This piece joins a robot's shoulder shaft to its arm; 74 a year. Datum: where the shaft's axis (x, outward) crosses the arm's sideways axis (y).

The shaft's flange ends at x = −67: 50 mm across, a 25 mm spigot 3 high, four M5 at 45° on a 38 mm circle, and a 5 mm torque pin at y = −19 that stands 4 mm proud. A cable comes through its middle.

The arm is 52 mm wide and swings outward to 85°. On +y a servo output faces out at y = 26.5, with four M3 at 45° on a 16 mm circle and two 4 mm pins at x = ±8. On −y it turns on a 15 mm pin, whose head takes two M3 at z = ±12.

A round cover encloses all this, 51.5 mm in inner radius. Its end wall, x = −61 to −58.5, has a 52 mm hole. Two 9 mm posts cross it along y at x = −33, z = ±13. A handshake puts 27.7 N m about x.

The arm must be held on both sides, so the piece is a fork. I mill it from 6061 flat bar, which puts the spigot's bore and both cheeks' bores in true relation.

The cheeks are 6 mm thick and 53 mm apart, so the arm has 0.5 mm a side. They are 44 mm high. The handshake loads each with 27.7/0.059 = 470 N. At the section through the two 9.3 mm post holes that makes about 15 MPa. Radii of 7 mm lead into the base.

The base is 15.5 mm thick. Its first 9 mm are cut to fit within a 50 mm circle, which passes the cover's hole. The M5 heads sink in, with 10 mm left under them. The 25 mm bore runs right through for the cable. The torque pin bears 27.7/0.019 = 1,460 N, or 73 MPa over its 4 mm.

One cheek has the servo's screw holes and tight pin holes, the other the 15 mm bore and two M3 threads.

The part in build123d (millimetres):

```python
"""Yoke."""

import collections
import math
from build123d import *

CLEAR = {3: 3.4, 4: 4.5, 5: 5.5, 6: 6.6, 8: 9.0}
PRESS, LEAD_IN = 0.02, 0.5  # a pressed seat is so much smaller than its bearing or dowel, and a bore's mouth is chamfered so far
Threads = collections.namedtuple("Threads", "d spots way depth")
UP = (0, 0, 1)
LEFT = (1, 0, 0)
REAR = (0, 1, 0)
FRONT = (0, -1, 0)


def pair(*spots):
    """Each spot and its mirror image across the middle."""
    return [(side * x, *rest) for x, *rest in spots for side in (1, -1)]


def polar(r, angle):
    return r * math.cos(math.radians(angle)), r * math.sin(math.radians(angle))


def circle(d, count, start=45):
    return [polar(d / 2, start + 360 * k / count) for k in range(count)]


def at_y(y, spots):
    return [(x, y, z) for x, z in spots]


def at_x(x, spots):
    return [(x, y, z) for y, z in spots]


B6802 = (15, 24, 5, 17.9)
FLANGE_D = 50
FLANGE_HOLES = circle(38, 4)
SPIGOT_D = 25
DOWEL, DOWEL_R = (5, 30), 19  # the torque pin, and how far it stands from the shaft's axis: it carries the torque from the flange into the base
CHEEK_T = 10
YOKE_X, YOKE_BASE, YOKE_NECK, YOKE_END, YOKE_HALF, YOKE_HEIGHT = -67, 15.5, 9, 16, 32.5, 44  # the base is cut down to a neck where it passes the cover's end wall
LINK_Y = 21
LINK_T = 5
ROLL_PIN_D = B6802[0]
ROLL_DOWEL = (4, 12)
ROLL_DOWELS = pair((8, 0))
YOKE_GAP = LINK_Y + LINK_T + 0.5
PIN_HOLES = [(0, 12), (0, -12)]
CAP_BOSSES = [(-33, 13), (-33, -13)]
HORN_HOLES = circle(16, 4)
BASE_ALIGN = (Align.CENTER, Align.CENTER, Align.MIN)
CUT = Mode.SUBTRACT


def rods(d, spots, way, length, mode=Mode.ADD):
    with Locations(*[Plane(spot, z_dir=way) for spot in spots]):
        Cylinder(d / 2, length, align=BASE_ALIGN, mode=mode)


def holes(d, spots, way, depth):
    rods(d, spots, way, depth, CUT)


def lead_in(d, spot, way):
    """The chamfer on the mouth of a bore."""
    with Locations(Plane(spot, z_dir=way)):
        Cone(d / 2 + LEAD_IN, d / 2 - LEAD_IN, 2 * LEAD_IN, align=BASE_ALIGN, mode=CUT)


SCREW_BOSS = 9
YOKE_FILLET, YOKE_COUNTERBORE, BOSS_HOLE = 7, 9.5, SCREW_BOSS + 0.3
PIN_THREADS = Threads(3, at_y(-YOKE_HALF, PIN_HOLES), REAR, YOKE_HALF - YOKE_GAP + 1)


def yoke_outline():
    half = [(YOKE_X + YOKE_BASE, YOKE_GAP), (YOKE_END - 1, YOKE_GAP), (YOKE_END, YOKE_GAP + 1), (YOKE_END, YOKE_HALF), (YOKE_X, YOKE_HALF)]
    with BuildSketch() as outline:
        Polygon(*half, *((x, -y) for x, y in half[::-1]), align=None)
        fillet(outline.vertices().group_by(Axis.X)[1], YOKE_FILLET)
    return outline.sketch


with BuildPart() as yoke:
    extrude(yoke_outline(), YOKE_HEIGHT / 2, UP, both=True)
    with BuildSketch(Plane.YZ.offset(YOKE_X)):
        Circle(FLANGE_D)
        Circle(FLANGE_D / 2, mode=CUT)
    extrude(amount=YOKE_NECK, mode=CUT)
    holes(SPIGOT_D, [(YOKE_X, 0, 0)], LEFT, YOKE_BASE)
    lead_in(SPIGOT_D, (YOKE_X, 0, 0), LEFT)
    holes(CLEAR[5], at_x(YOKE_X, FLANGE_HOLES), LEFT, YOKE_BASE)
    holes(YOKE_COUNTERBORE, at_x(YOKE_X + CHEEK_T, FLANGE_HOLES), LEFT, YOKE_BASE - CHEEK_T)
    holes(DOWEL[0], [(YOKE_X, -DOWEL_R, 0)], LEFT, YOKE_BASE + 1)
    holes(ROLL_DOWEL[0] - PRESS, at_y(0, ROLL_DOWELS), REAR, YOKE_HALF)
    holes(CLEAR[3], at_y(0, HORN_HOLES), REAR, YOKE_HALF)
    holes(ROLL_PIN_D, [(0, 0, 0)], FRONT, YOKE_HALF)
    lead_in(ROLL_PIN_D, (0, -YOKE_HALF, 0), REAR)
    holes(BOSS_HOLE, at_y(-YOKE_HALF, CAP_BOSSES), REAR, 2 * YOKE_HALF)
    holes(*PIN_THREADS)

result = yoke.part
```
